Each horizontal drive of the robot needs an adjustable mount between its gear reducer and a 20 mm carriage plate. The pinion's axis is the datum. The reducer comes down from above with its pinion fitted, 46.4 mm across the teeth. It has an 80 mm pilot 10 mm long, a flange 116 mm across, and four M6 screws on a 100 mm circle that reach 10 mm past the flange.

It passes through a window in the carriage plate, 122 mm wide and 126.5 mm long toward the rack. Your part sits under that plate, with 21 mm down to the top of the rack. The plate will be slotted to suit your fixing points, so that the drive can shift 2.25 mm either way toward the rack. A set screw pushes it from behind.

Peak force at the pinion is 2,500 N along the rack. 60 a year.

The mount's upper face both carries the reducer's flange and slides against the carriage plate, so that face must be flat. Nothing bears on the lower face; it is milled so that the plate lies flat while the upper one is cut. I cut the blank from S235 by laser, with stock, and face both sides to 12 mm. That takes the 10 mm pilot fully and leaves 9 mm above the rack. The 80 mm hole is bored to locate the pilot, and the pinion passes through it easily.

Four M6 threads hold the reducer. Four M8 threads, on 116 × 92 mm, hold the mount to the carriage. They stand 74 mm from the axis, so a 16 mm washer above stays clear of the window even with the drive at the end of its shift. At about 15 kN of preload each and a friction of 0.15, they grip with 9 kN against the 2.5 kN peak.

The outline is 140 mm along the rack and 116 mm toward it. Its straight long edge gives the set screw a square face to push on.

The model, in build123d:

```python
"""Reducer plate."""

import math
from collections import namedtuple
from build123d import *

UP = (0, 0, 1)
DOWN = (0, 0, -1)
RIGHT = (1, 0, 0)
LEFT = (-1, 0, 0)
BACK = (0, 1, 0)
BOTH = (-1, 1)
LOW = (Align.CENTER, Align.CENTER, Align.MIN)


def corners(dx, dy, z, x=0, y=0):
    return [(x + a * dx / 2, y + b * dy / 2, z) for a in BOTH for b in BOTH]


def ring(circle, count, z, start=0):
    turns = [math.radians(start + 360 * i / count) for i in range(count)]
    return [(circle / 2 * math.cos(t), circle / 2 * math.sin(t), z) for t in turns]


def at(origin, z_dir=UP, x_dir=None):
    return Plane(origin, x_dir or (BACK if z_dir in (LEFT, RIGHT) else RIGHT), z_dir).location


PITCH = {4: 0.7, 5: 0.8, 6: 1, 8: 1.25, 10: 1.5, 12: 1.75, 16: 2}
CLEARANCE = {4: 4.5, 5: 5.5, 6: 6.6, 8: 9, 10: 11, 12: 13.5, 16: 18}
COUNTERBORE = {5: (10, 8.4), 6: (11, 7), 8: (15, 9), 12: (20, 13)}  # diameter, depth
SUNK_HEAD = {4: (8.96, 2.5), 6: (13.44, 4)}  # ISO 10642: head, key
Holes = namedtuple("Holes", "kind size face points depth")
Motor = namedtuple("Motor", "frame pilot circle screw flange shield stator brake encoder shaft shaft_l rotor")
MOTOR_80 = Motor(80, 70, 90, 6, 8, 14, 54, 26, 24, 19, 30, 44)
Reducer = namedtuple("Reducer", "flange flange_t pilot pilot_l circle screw body housing ring ratios adapter shaft reach bearing key teeth hub motor")
REDUCER_90 = Reducer(116, 10, 80, 10, 100, 6, 84, 46, 66, (10,), 42, 22, 44, (30, 55, 13), (6, 6, 25), 20, 36, MOTOR_80)
Mount = namedtuple("Mount", "length width thick along across")
MOUNT_90 = Mount(140, 116, 12, 116, 92)
REDUCER_PLATE_HOLES = [Holes("tap", 6, UP, ring(REDUCER_90.circle, 4, MOUNT_90.thick), MOUNT_90.thick),
                       Holes("tap", 8, UP, corners(MOUNT_90.along, MOUNT_90.across, MOUNT_90.thick), MOUNT_90.thick)]


def cut_holes(table):
    for kind, size, face, points, depth in table:
        with Locations(*[Plane(p, z_dir=face) for p in points]):
            if kind == "cbore":
                CounterBoreHole(CLEARANCE[size] / 2, COUNTERBORE[size][0] / 2, COUNTERBORE[size][1], depth)
            elif kind == "csink":
                CounterSinkHole(CLEARANCE[size] / 2, SUNK_HEAD[size][0] / 2, depth, 90)
            else:
                Hole((CLEARANCE[size] if kind == "clear" else size) / 2, depth)
            if kind == "blind":
                Hole(tap_drill(size) / 2, depth + 3 * PITCH[size])
            if kind in ("pin", "relief"):
                with Locations(at((0, 0, -depth), DOWN)):  # the drill's point
                    Cone(size / 2, 0, 0.3 * size, align=LOW, mode=Mode.SUBTRACT)


def tap_drill(size):
    return round(size - PITCH[size], 1)


with BuildPart() as mount:
    with BuildSketch():
        RectangleRounded(MOUNT_90.length, MOUNT_90.width, 6)
        Circle(REDUCER_90.pilot / 2, mode=Mode.SUBTRACT)
    extrude(amount=MOUNT_90.thick)
    cut_holes(REDUCER_PLATE_HOLES)

result = mount.part
```
